Two lead batteries stand side by side in the base of a service robot. They slide in from behind, against foam pads. One part then has to keep them there.

- Together the batteries are 196 mm wide and 95 mm high, and weigh 7.4 kg.
- Steel pillars stand left and right of them, 220 mm between axes. Each has an M5 thread facing the rear, 63 mm above the batteries' underside. The pillars' rear sides are flush with the batteries.
- Bare terminals stick out above the cases, at the rear.
- The part goes in and out through an opening 244 mm wide and 116 mm high.
- When the robot lies on its back in a van, jolts press the batteries on it with 150 N.
- A dealer removes it at each battery change.
- One per robot, 200 a year.

A plain flat bar across both pillars does the job, with nothing to bend or weld. It is laser cut from 3 mm mild steel.

At 238 mm long it covers both screws and still passes the 244 mm opening straight. The batteries press on the middle 196 mm of a 220 mm span, so 150 N bends it with 75 x (110 - 49) = 4.6 N m. A section of 24 x 3 mm has 36 mm³, which gives 127 MPa against the steel's 235.

Its height of 24 mm keeps it well below the terminals. It is powder coated all the same, because a bare steel bar near battery terminals invites a short when it is handled. The two holes are 6.5 mm for M5 screws, so that it goes on easily at arm's length, and the corners are rounded by 4 mm.

The part in CadQuery (millimetres):

```python
"""Battery bar. It is screwed to the pillars from behind, and presses the batteries against their foam pads.
It is drawn lying flat, with the origin midway between the screws: its height runs along y, and z = 0 is the side that faces the batteries."""

import cadquery as cq

CLEAR = {3: 3.4, 4: 4.5, 5: 5.5, 6: 6.6, 8: 9}
SHEET_T = 3
BAR = (238, 24, 4)
PILLAR_X = 110

length, height, corner_r = BAR

result = (
    cq.Workplane("XY")
    .box(length, height, SHEET_T, centered=(True, True, False))
    .edges("|Z")
    .fillet(corner_r)
    .cut(
        cq.Workplane("XY")
        .pushPoints([(-PILLAR_X, 0), (PILLAR_X, 0)])
        .circle((CLEAR[5] + 1) / 2)
        .extrude(SHEET_T)
    )
)
```
